- Closes a lifter's electrical cabinet and carries the operator's controls.
- Datum: middle of the front edge; x to the right, y rearward, mm.
- Cabinet below: 550 x 278 outside, 2 mm sheet, outer corner radius 4.
- Two upright push bars, 25 diameter, pass at (±260.5, 25), against the side walls' inner faces. They are fitted from above after the top.
- 22 mm devices: release (-240, 110) and (85, 110), reset (-206, 110), key switch (-48, 45), stop (95, 230).
- Joystick, M32 barrel: (-157, 130). Its knob's centre is 192 above the panel.
- Charge meter, 52 barrel: (176, 70). Conduit, M25: (-140, 242).
- Worst load: someone leans on the joystick's knob with 200 N sideways.
- Indoor use; bare hands touch it. Ten a year.

The joystick sets the thickness. Leaning on its knob puts 200 N x 192 mm = 38 N m into the sheet around a 32 mm hole. For 3 mm I estimate 143 MPa, still to be tested. At 2 mm the stress would rise by 2.25 to about 320 MPa, too close to the yield of S355. So the top is 3 mm of S355.

It stays a flat blank of 550 x 278 mm, with the cabinet's 4 mm corner radius, and is welded to the walls. All openings are laser-cut in the same run: 22.3 mm for the small devices, and 0.3 mm over the barrel for the others.

The push bars pass through slots open to the sides, 25.6 mm wide. They leave 0.3 mm on each side of a bar.

Hands rest here, so the cut edges are brushed to 0.3 mm before powder coating.

The part in FreeCAD (millimetres):

```python
"""Cabinet top."""

import FreeCAD as App
import Part
from FreeCAD import Vector

SIDES = (-1, 1)
PANEL_HOLE = 22.3
EDGE_BREAK = 0.3  # brushed onto the cut edges of sheets that are too large for the tumbler
WIDTH = 550
SHEET, BEND_R = 2, 2
CABINET_Y = 620
CABINET_D = 278
PANEL_T = 3  # the top bears 200 N on the joystick's knob at 143 MPa
BAR_D = 25
BAR_Y = 645
BAR_X = WIDTH / 2 - SHEET - BAR_D / 2
LEVER_AT = (-157, 750)
KEY_AT = (-48, 665)
METER_AT = (176, 690)
OUTLET_AT = (-140, 862)
RESET_AT = (-206, 730)
RELEASE_AT = [(-240, 730), (85, 730)]  # a hand each, over the 260 of ISO 13851 apart
STOP_AT = (95, 850)
LEVER_M = 32
METER_D = 52
CONDUIT_M = 25


def break_edges(sheet, t):
    """Breaks both edges of every cut face of a sheet t thick."""
    return sheet.makeChamfer(EDGE_BREAK, [e for e in sheet.Edges if abs(e.Length - t) > 0.001])


brushed = True

cutouts = [(PANEL_HOLE, [*RELEASE_AT, RESET_AT, KEY_AT, STOP_AT]), (LEVER_M + 0.3, [LEVER_AT]), (METER_D + 0.3, [METER_AT]),
           (CONDUIT_M + 0.3, [OUTLET_AT])]

top = Part.makeBox(WIDTH, CABINET_D, PANEL_T, Vector(-WIDTH / 2, 0, 0))
top = top.makeFillet(BEND_R + SHEET, [e for e in top.Edges if abs(e.Length - PANEL_T) < 0.001])

r = (BAR_D + 0.6) / 2
y = BAR_Y - CABINET_Y
for s in SIDES:
    inner, outer = s * BAR_X, s * (BAR_X + BAR_D)
    arc = Part.Arc(Vector(inner, y - r, 0), Vector(inner - s * r, y, 0), Vector(inner, y + r, 0))
    sides = Part.makePolygon([Vector(inner, y + r, 0), Vector(outer, y + r, 0),
                              Vector(outer, y - r, 0), Vector(inner, y - r, 0)])
    slot = Part.Face(Part.Wire([arc.toShape(), *sides.Edges]))
    top = top.cut(slot.extrude(Vector(0, 0, PANEL_T)))

for d, spots in cutouts:
    for x, y in spots:
        top = top.cut(Part.makeCylinder(d / 2, PANEL_T, Vector(x, y - CABINET_Y, 0)))

if brushed:
    top = break_edges(top, PANEL_T)

result = top
Part.show(result)
```
